- The mast of a shelf robot; a carriage with an arm runs up and down it. 150 a year.
- It stands 172 mm above the floor; a cap lies on it at 1,879.
- Back: two rails, 15 wide, 35 apart, from 246 to 1,878, with holes for M4 every 60 mm.
- Foot: two walls 60.46 mm apart grip front and back, up to 245 behind and 276 in front. A 0.46 mm shim slides in at the front after the mast; thinner and thicker ones suit the mast's tolerance. Four M6 screws pass through, 34 apart, at 203 and 235.
- Cap: four M5 screws, 36 x 48 apart.
- Front: four M3 threads, closed by button screws, 18 mm from the middle toward the belt, at 590, 835, 990 and 1,555.
- An 8 mm cable enters near the foot from the belt's side, and rises inside.
- The lift belt runs 34 mm from the middle, on that side.
- Load: 50 N m from the arm at any height, 500 N m in a crash. The hand may sink by a few millimetres, 995 mm from the mast's middle.

A mast of 1,707 mm with one section throughout is an extrusion, sawn to length and drilled in a jig. It measures 50 x 60: the foot's walls, less the shim, set the 60, and 50 takes both rails and keeps 9 mm from the belt.

The walls are 3.5 mm, too thin for threads, so each corner has a rib about 15 wide and 11 deep. The ribs take the M4 rail screws, the M5 threads at the top, and the clamping of the M6 screws.

With the ribs the section has about 355,000 mm⁴ in its weaker direction. Under 50 N m it leans some 2.5 mm at the top, and the hand sinks about 3. In a crash the stress is about 40 MPa, of 170.

Over this length hole pitches add up, so the M4 holes, one every 120 mm, are drilled through the column's own rails, which then stay with it. A 20 mm port at 185 lets the cable in. The front has a shallow groove and four M3 threads.

The model, in FreeCAD:

```python
"""Column. z = 0 is the floor, and its middle lies at x = -35; its back looks toward +y, and the belt runs on its +x side."""

import FreeCAD as App
import Part
from FreeCAD import Vector


def grid(us, vs):
    return [(u, v) for u in us for v in vs]


def shifted(points, du, dv):
    return [(u + du, v + dv) for u, v in points]


def both(*sizes):
    """Each size to either side of the middle."""
    return [side * size for size in sizes for side in (-1, 1)]


PITCH = {2: 0.4, 2.5: 0.45, 3: 0.5, 4: 0.7, 5: 0.8, 6: 1.0}  # ISO 261 coarse
CLEARANCE = {2: 2.4, 2.5: 2.9, 3: 3.4, 4: 4.5, 5: 5.5, 6: 6.6, 8: 9}  # ISO 273 medium

RAIL_SCREW = 4
DECK_Z = 145
MOUNT_T = 8
FLANGE_T = 8
FOOT_Z = DECK_Z + MOUNT_T + 1 + FLANGE_T
FOOT_BASE = 10
FOOT_TOP = 245
COLUMN_X, COLUMN_W, COLUMN_D, COLUMN_WALL, COLUMN_TOP = -35, 50, 60, 3.5, 1879
COLUMN_FOOT = FOOT_Z + FOOT_BASE
COLUMN_GROOVE = (-46, 3, 0.8)  # place, width, depth
COLUMN_RIB = (15, 10)  # corner ribs that take the screws
COLUMN_BOLTS = grid((COLUMN_X - 17, COLUMN_X + 17), (203, 235))
COLUMN_ENDS = shifted(grid(both(18), both(24)), COLUMN_X, 0)
COLUMN_PLUGS = grid([-17], (590, 835, 990, 1555))
COLUMN_PORT = (185, 20)  # height and size of the hole for the trunk cable
LIFT_RAIL_X = (COLUMN_X - 17.5, COLUMN_X + 17.5)
LIFT_RAIL_Z = (FOOT_TOP + 1, COLUMN_TOP - 1)
LIFT_RAIL_HOLES = [36 + 120 * k for k in range(14)]  # every second hole of the rail
WAYS = {"+x": Vector(1, 0, 0), "+y": Vector(0, 1, 0), "-y": Vector(0, -1, 0), "+z": Vector(0, 0, 1)}


def seats(way, level, points):
    """Places on the face that looks this way at this level; points give the other two coordinates."""
    k = "xyz".index(way[1])
    return [(Vector(*p[:k], level, *p[k:]), WAYS[way]) for p in points]


def hole(shape, places, d, depth):
    return shape.cut([Part.makeCylinder(d / 2, depth, point, -way) for point, way in places])


def tapped(shape, places, m, depth=None):
    """A blind thread, 2.5 d deep unless given, drilled two pitches deeper."""
    depth = depth or 2.5 * m
    shape = hole(shape, places, m, depth)
    return hole(shape, places, m - PITCH[m], depth + 2 * PITCH[m])


def prism(corners, z, height):
    """A closed outline at this height, extruded upward."""
    points = [Vector(x, y, z) for x, y in corners]
    return Part.Face(Part.makePolygon(points + points[:1])).extrude(Vector(0, 0, height))


def mirrored(half):
    """The corners of an outline that is symmetric about its first axis."""
    return half + [(x, -y) for x, y in reversed(half)]


def column_section():
    """Outside and inside of the extrusion."""
    (a, b), d, (groove, wide, deep), (rib_w, rib_d) = (COLUMN_X - COLUMN_W / 2, COLUMN_X + COLUMN_W / 2), COLUMN_D / 2, COLUMN_GROOVE, COLUMN_RIB
    outside = [(a + 1, -d), (groove - wide / 2, -d), (groove, deep - d), (groove + wide / 2, -d), (b - 1, -d), (b, 1 - d), (b, d), (a, d), (a, 1 - d)]
    t, rib = COLUMN_WALL, d - rib_d - 1
    inside = mirrored([(a + t, rib), (a + rib_w - 3, rib), (a + rib_w, d - t), (b - rib_w, d - t), (b - rib_w + 3, rib), (b - t, rib)])
    return outside, inside


outside, inside = column_section()
height = COLUMN_TOP - COLUMN_FOOT
part = prism(outside, COLUMN_FOOT, height).cut(prism(inside, COLUMN_FOOT, height))
# These threads are drilled through the column's own two rails, so their pitch error doesn't count; the rails are marked and stay with it.
part = hole(part, seats("+y", COLUMN_D / 2, grid(LIFT_RAIL_X, [LIFT_RAIL_Z[0] + z for z in LIFT_RAIL_HOLES])), RAIL_SCREW, COLUMN_RIB[1] + 1)
part = hole(part, seats("+y", COLUMN_D / 2, COLUMN_BOLTS), CLEARANCE[6], COLUMN_D)
part = tapped(part, seats("-y", -COLUMN_D / 2, COLUMN_PLUGS), 3, 7)
part = tapped(part, seats("+z", COLUMN_TOP, COLUMN_ENDS), 5, 14)
part = hole(part, seats("+x", COLUMN_X + COLUMN_W / 2, [(0, COLUMN_PORT[0])]), COLUMN_PORT[1], COLUMN_WALL)

result = part
Part.show(result)
```
